Outer half of a robot shoulder's gear housing. Origin: output axis on the joint face; x toward the motor axis, heights outward.

- Case joint: opening of radii 137 (output) and 63 (motor), with a rim out to 170 and 96.
- (0, 0): taper roller bearing, outside 140, from 31 to 56; then a 140 mm seal, ending below 72.
- (146.8, −24.1): bearing cup, 62 mm, from 25 to 45, with an 88 mm flange.
- (223.8, 12.9): ball bearing, 42 × 12, from 25.
- (286, 0): ball bearing, 28 × 8, from 25; a 22 mm seal; brake flange on a 40 mm pilot at 48.
- Gear force 8.5 kN, bearing preload 8 kN.
- Oil stands 47 mm below the output axis. The motor hangs 21.7° from straight down. Filling, level check and draining happen here.
- It also carries a light outer cover and, in one of a robot's two shoulders, a cable shelf. The shelf's two M4 standoffs stand on the end face at 72, 75.5 mm from the output axis and 24° to each side of straight down.
- 2,000 a year.

Four shafts run in this piece, and their distances set the gear meshes. All the seats are therefore bored in one rigid casting. Grey iron expands nearly like the steel gears, so the meshes keep their play as the box warms.

It is sand cast as a drop-shaped lid with a 9 mm wall and a boss round each bearing. The large boss keeps 10 mm of iron round the 140 mm seat. Its 6 mm shoulder takes the preload at 8,000 / 2,526 = 3.2 MPa.

Fourteen M10 bolts with nuts clamp a rim 14 mm thick. A round and a diamond pin place it on the case, so a small error in pin distance does no harm. Between the bolt bosses the oil room bulges outward.

Three M12 × 1.5 plugs serve as filler, level and drain. The level plug's centre is 42 mm below the axis, so the lower edge of its hole is at 47. Two posts with M6 threads carry the outer cover.

The model, in build123d:

```python
"""Gear cover. Here y points up and the joint face is at z = 46, so heights are 46 more than in the brief. The plane TRAIN has the brief's x and y."""

import math
from collections import namedtuple
from build123d import *

DRAFT = 1.5
STOCK = 3
LEAD_IN = 0.5
RING_PLAY = 0.02
FLOAT = 0.2
RELIEFS, RELIEF_DEPTH = {26: 22, 42: 36, 52: 45}, 1  # the recess under a bearing's inner ring and cage, by its seat's diameter
PITCH = {3: 0.5, 4: 0.7, 5: 0.8, 6: 1, 8: 1.25, 10: 1.5, 12: 1.75}
CLEARANCE = {3: 3.4, 4: 4.5, 5: 5.5, 6: 6.6, 8: 9, 10: 11, 12: 13.5}
MESH_SET = 0.027  # the cups set the output gears this much closer, which takes their play from 0.04 to 0.02; the gears may then run 16 K warmer than their case
PINION = 17
FIRST, SECOND, OUTPUT = (1, 110), (2, 67), (2.5, 103)  # module and teeth of each wheel
MOTOR_OFFSET, TRAIN_BEND = 286, -9
GEAR_ROOM, BOLT_LINE, COVER_RIM = (137, 63), (156, 82), (170, 96)  # radii round the output and the motor
CASE_SPLIT = 46
COVER_FLOOR = 77
COVER_TOP = 86
COVER_PAD = 94
TAPER_D = 140
TAPER_OUT = 77
TAPER_SHOULDER = 128
CUP_D = 62
CUP_FLANGE = 88
CUP_DEPTH = 20
CUP_THROW = 1.5
CUP_SCREW_R = 38
CUP_SCREW_WAYS = (0, 85, -85)
HUB_OUT = 118
JOURNAL_OUT = 71
BRAKE_D = 105
BRAKE_SCREW_R = 45
BRAKE_PILOT = 40
KEEPER_R = 19.5
NUT_SEAT = 60
CASE_LEAN = 21.7
SHELL_SCREWS_HIGH = [(-92, 95), (138, -80)]
SHELF_SCREW_R = 75.5
SHELF_SPREAD = 24
TOP = Plane.XY
CENTRE = [(0, 0)]


def polar(r, angle, about=(0, 0)):
    return about[0] + r * math.cos(math.radians(angle)), about[1] + r * math.sin(math.radians(angle))


def ring(r, count, start=0, about=(0, 0)):
    return [polar(r, start + 360 * k / count, about) for k in range(count)]


def bearing_of(a, b):
    return math.degrees(math.atan2(b[1] - a[1], b[0] - a[0]))


def disc(r, at=(0, 0)):
    """An outline is a list of circles (x, y, r), anticlockwise, with a band drawn tight round them."""
    return [(*at, r)]


def grown(circles, by):
    return [(x, y, r + by) for x, y, r in circles]


def teardrop(radii):
    return [(0, 0, radii[0]), (MOTOR_OFFSET, 0, radii[1])]


def tangents(circles):
    """For each circle, the angles at which the band meets it and leaves it."""
    leaves = [bearing_of(a, b) - math.degrees(math.acos((a[2] - b[2]) / math.dist(a[:2], b[:2]))) for a, b in zip(circles, circles[1:] + circles[:1])]
    return [(a, a + ((b - a) % 360 if c[2] > 0 else -((a - b) % 360))) for c, a, b in zip(circles, leaves[-1:] + leaves, leaves)]


def outline(circles):
    if len(circles) == 1:
        return Wire.make_circle(circles[0][2], Plane(origin=circles[0][:2]))
    arcs = [[polar(c[2], angle, c) for angle in (a, (a + b) / 2, b)] for c, (a, b) in zip(circles, tangents(circles))]
    return Wire([edge for arc, after in zip(arcs, arcs[1:] + arcs[:1]) for edge in (Edge.make_three_point_arc(*arc), Edge.make_line(arc[2], after[0]))])


def prism(plane, circles, start, end):
    return Solid.extrude(Face(plane.offset(start) * outline(circles)), plane.z_dir * (end - start))


def lofted(plane, rows, edge=0, ruled=True):
    """A body through rows (height, outline); edge rounds the last one."""
    body = Solid.make_loft([plane.offset(height) * outline(circles) for height, circles in rows], ruled)
    if edge:
        body = body.fillet(edge, [e for e in body.edges() if abs(plane.to_local_coords(e @ 0.5).Z - rows[-1][0]) < 0.001])
    return body


def taper(height, angle=DRAFT):
    return abs(height) * math.tan(math.radians(angle))


def drafted(plane, circles, root, tip, edge=0, angle=DRAFT):
    """A boss with that outline at its tip, wider at its root."""
    return lofted(plane, [(root, grown(circles, taper(tip - root, angle))), (tip, circles)], edge)


def spun(points, plane=TOP):
    """The profile (radius, height) revolved about the plane's normal."""
    with BuildPart() as body:
        with BuildSketch(Plane(plane.origin, plane.x_dir, -plane.y_dir)):
            with BuildLine():
                Polyline(*points, close=True)
            make_face()
        revolve(axis=Axis(plane.origin, plane.z_dir))
    return body.part


def remove(*bodies):
    add(list(bodies), mode=Mode.SUBTRACT)


Feature = namedtuple("Feature", "kind plane where d start end more")
FEATURES = []


def note(kind, plane=TOP, where=(), d=0, start=0, end=0, **more):
    FEATURES.append(Feature(kind, plane, where, d, start, end, more))


def sink(plane, points, start, end, profile):
    way = math.copysign(1, end - start)
    cutter = spun([(r, start + way * depth) for r, depth in profile])
    remove(*[plane.location * Pos(*point) * cutter for point in points])


def drill(plane, points, d, start, end, kind="drill", jig=False):
    note(kind, plane, points, d, start, end, jig=jig)
    depth = abs(end - start)
    sink(plane, points, start, end, [(0, 0), (d / 2, 0), (d / 2, depth), (0, depth + taper(d / 2, 20))])


def stepped_hole(kind, plane, points, d, start, end, core, beyond, **more):
    note(kind, plane, points, d, start, end, core=core, beyond=beyond, **more)
    depth = abs(end - start)
    sink(plane, points, start, end, [(0, 0), (d / 2, 0), (d / 2, depth), (core / 2, depth), (core / 2, depth + beyond), (0, depth + beyond + taper(core / 2, 20))])


def tap(plane, points, d, start, end, pitch=None, jig=False):
    pitch = pitch or PITCH[d]
    stepped_hole("tap", plane, points, d, start, end, round(d - pitch, 1), 2 * pitch, pitch=pitch, jig=jig)


def ream(plane, points, d, start, end, beyond=1, jig=False):
    stepped_hole("ream", plane, points, d, start, end, round(d - 0.2, 1), beyond, jig=jig)


def counterbore(plane, points, d, start, end, cored=0):
    note("counterbore", plane, points, d, start, end, cored=cored)
    remove(*[prism(plane, disc(d / 2, point), start, end) for point in points])


def seat(plane, points, d, start, end, cored=0):
    """An H7 bore with a lead-in."""
    note("seat", plane, points, d, start, end, cored=cored)
    depth = abs(end - start)
    sink(plane, points, start, end, [(0, 0), (d / 2 + LEAD_IN, 0), (d / 2, LEAD_IN), (d / 2, depth), (0, depth)])


def blind_seat(plane, points, d, start, end, play=0):
    """A ball bearing's seat whose floor meets the outer ring only."""
    seat(plane, points, d + play, start, end)
    counterbore(plane, points, RELIEFS[d], end, end + math.copysign(RELIEF_DEPTH, end - start))


def pocket(plane, outlines, start, end):
    note("pocket", plane, outlines, 0, start, end)
    remove(*[prism(plane, circles, start, end) for circles in outlines])


def face_off(plane, start, end):
    note("face", plane, (), 0, start, end)
    remove(prism(plane, disc(1000), 2 * start - end, end))


def centres(stage):
    return stage[0] * (stage[1] + PINION) / 2 - (MESH_SET if stage is OUTPUT else 0)


MOTOR_AT = (MOTOR_OFFSET, 0)
THIRD_AT = polar(centres(OUTPUT), TRAIN_BEND)
SPAN = math.dist(THIRD_AT, MOTOR_AT)
KNEE = math.degrees(math.acos((centres(SECOND) ** 2 + SPAN ** 2 - centres(FIRST) ** 2) / (2 * centres(SECOND) * SPAN)))
SECOND_AT = polar(centres(SECOND), bearing_of(THIRD_AT, MOTOR_AT) + KNEE, THIRD_AT)
CUP_WAY = bearing_of(THIRD_AT, SECOND_AT)  # turning the cups swings the third shaft about the second: only the output mesh changes, by 0.2 each way
CUP_AT = polar(-CUP_THROW, CUP_WAY, THIRD_AT)
CUP_SCREWS = [polar(CUP_SCREW_R, CUP_WAY + a, CUP_AT) for a in CUP_SCREW_WAYS]


def on_flank(along, side):
    return polar(along, -15 * side, polar(BOLT_LINE[0], 75 * side))


RIM_WAYS = [(polar(BOLT_LINE[0], a), a) for a in range(75, 286, 30)]  # each rim bolt, and the way out from it
RIM_WAYS += [(on_flank(along, s), 75 * s) for s in (1, -1) for along in (98, 196)] + [(polar(BOLT_LINE[1], a, MOTOR_AT), a) for a in (55, -55)]
RIM_BOLTS = [point for point, _ in RIM_WAYS]
RIM_DOWELS = [on_flank(49, 1), on_flank(240, -1)]
BRAKE_SCREWS = ring(BRAKE_SCREW_R, 3, 0, MOTOR_AT)
PINION_KEEPERS = ring(KEEPER_R, 2, 90, MOTOR_AT)
SUMP_PLUG = [polar(69, -CASE_LEAN, MOTOR_AT)]  # the lowest point of a shoulder's bath
COVER_PLUGS = [(80, 87), (-108, -20)]
TRAIN = Plane(Rot(0, 0, CASE_LEAN - 90))  # the gear train in a shoulder's upright pieces
SHELF_SCREWS = [polar(SHELF_SCREW_R, s * SHELF_SPREAD - 90) for s in (1, -1)]


def hub_core(plane, low, high):
    return drafted(plane, disc(TAPER_SHOULDER / 2 - 5), low, high)


def gear_room(plane, rim, floor, bays):
    """The oil bath, with bays of that depth between the bosses of the rim."""
    bosses = [drafted(plane, disc(r, at), floor, rim) for r, points in ((18, RIM_BOLTS), (10, RIM_DOWELS)) for at in points]
    remove(drafted(plane, grown(teardrop(GEAR_ROOM), bays), rim, floor, 4) - bosses)


def cup_seat(plane, start, face, end):
    counterbore(plane, [CUP_AT], CUP_FLANGE + 3, start, face)
    seat(plane, [CUP_AT], CUP_D, face, end)
    tap(plane, CUP_SCREWS, 5, face, face + math.copysign(12, end - face))


def cover_bosses(plane, plugs=COVER_PLUGS):
    """Hub and bearing bosses on the brake's side."""
    rows = ((CENTRE[0], 76, 80, HUB_OUT + STOCK), (CUP_AT, 44, 44, COVER_PAD - 1), (SECOND_AT, 29, 29, COVER_PAD - 3), (MOTOR_AT, 52, 54, COVER_PAD + STOCK))
    bosses = [drafted(plane, disc(11, at), COVER_TOP - 1, COVER_TOP + 1.5, angle=30) for at in plugs]
    bosses += [drafted(plane, disc(29, MOTOR_AT), COVER_FLOOR, JOURNAL_OUT - 2, angle=10)]
    for at, inner, outer, top in rows:
        bosses += [drafted(plane, disc(inner, at), COVER_TOP - 3, JOURNAL_OUT + 1, angle=10), drafted(plane, disc(outer, at), COVER_TOP - 2, top, angle=10)]
    return bosses


def cover_seats(plane, plugs=COVER_PLUGS):
    counterbore(plane, CENTRE, 166, HUB_OUT + STOCK, HUB_OUT, cored=116)
    counterbore(plane, CENTRE, TAPER_SHOULDER, HUB_OUT, JOURNAL_OUT, cored=116)
    seat(plane, CENTRE, TAPER_D, HUB_OUT, TAPER_OUT, cored=TAPER_SHOULDER)
    counterbore(plane, [MOTOR_AT], BRAKE_D + 7, COVER_PAD + STOCK, COVER_PAD)
    seat(plane, [MOTOR_AT], BRAKE_PILOT, COVER_PAD, COVER_PAD - 2.5)
    seat(plane, [MOTOR_AT], 22, COVER_PAD - 2.5, JOURNAL_OUT + 6)
    tap(plane, BRAKE_SCREWS, 5, COVER_PAD, COVER_PAD - 13)
    counterbore(plane, plugs, 19, COVER_TOP + 1.5, COVER_TOP - 0.5)
    tap(plane, plugs, 12, COVER_TOP - 0.5, COVER_FLOOR - 4, 1.5)
    cup_seat(plane, COVER_PAD - 1, JOURNAL_OUT + CUP_DEPTH, JOURNAL_OUT)
    counterbore(plane, [MOTOR_AT], 64, JOURNAL_OUT - 2, JOURNAL_OUT)
    seat(plane, [MOTOR_AT], 28, JOURNAL_OUT, JOURNAL_OUT + 8)
    tap(plane, PINION_KEEPERS, 4, JOURNAL_OUT, JOURNAL_OUT + 10)
    blind_seat(plane, [SECOND_AT], 42, JOURNAL_OUT + 1, JOURNAL_OUT + 12 + FLOAT, RING_PLAY)


def gear_cover_casting():
    with BuildPart() as piece:
        rim = teardrop(COVER_RIM)
        add(lofted(TRAIN, [(CASE_SPLIT - STOCK, rim), (NUT_SEAT - 1, grown(rim, -0.5)), (COVER_TOP, grown(rim, -12))], 8))
        gear_room(TRAIN, CASE_SPLIT - STOCK, COVER_FLOOR, 16)
        add(cover_bosses(TRAIN, COVER_PLUGS + SUMP_PLUG))
        remove(hub_core(TRAIN, JOURNAL_OUT, HUB_OUT + STOCK))
        add([drafted(TOP, disc(9, at), COVER_TOP - 2, COVER_PAD + 2, angle=10) for at in SHELL_SCREWS_HIGH])
        add([drafted(TOP, disc(9, at), COVER_FLOOR + 2, COVER_FLOOR - 3, angle=10) for at in SHELL_SCREWS_HIGH])
    return piece.part


with BuildPart() as piece:
    add(gear_cover_casting())
    face_off(TOP, CASE_SPLIT - STOCK, CASE_SPLIT)
    cover_seats(TRAIN, COVER_PLUGS + SUMP_PLUG)
    pocket(TRAIN, [[(*at, 13), (*polar(14, way, at), 13)] for at, way in RIM_WAYS], COVER_TOP + 0.5, NUT_SEAT)
    drill(TRAIN, RIM_BOLTS, CLEARANCE[10], CASE_SPLIT, NUT_SEAT + 1)
    ream(TRAIN, RIM_DOWELS, 8, CASE_SPLIT, CASE_SPLIT + 13, beyond=28)
    counterbore(TOP, SHELL_SCREWS_HIGH, 22, COVER_PAD + 2, COVER_PAD)
    tap(TOP, SHELL_SCREWS_HIGH, 6, COVER_PAD, COVER_PAD - 12)
    tap(TOP, SHELF_SCREWS, 4, HUB_OUT, HUB_OUT - 10)

result = piece.part
```
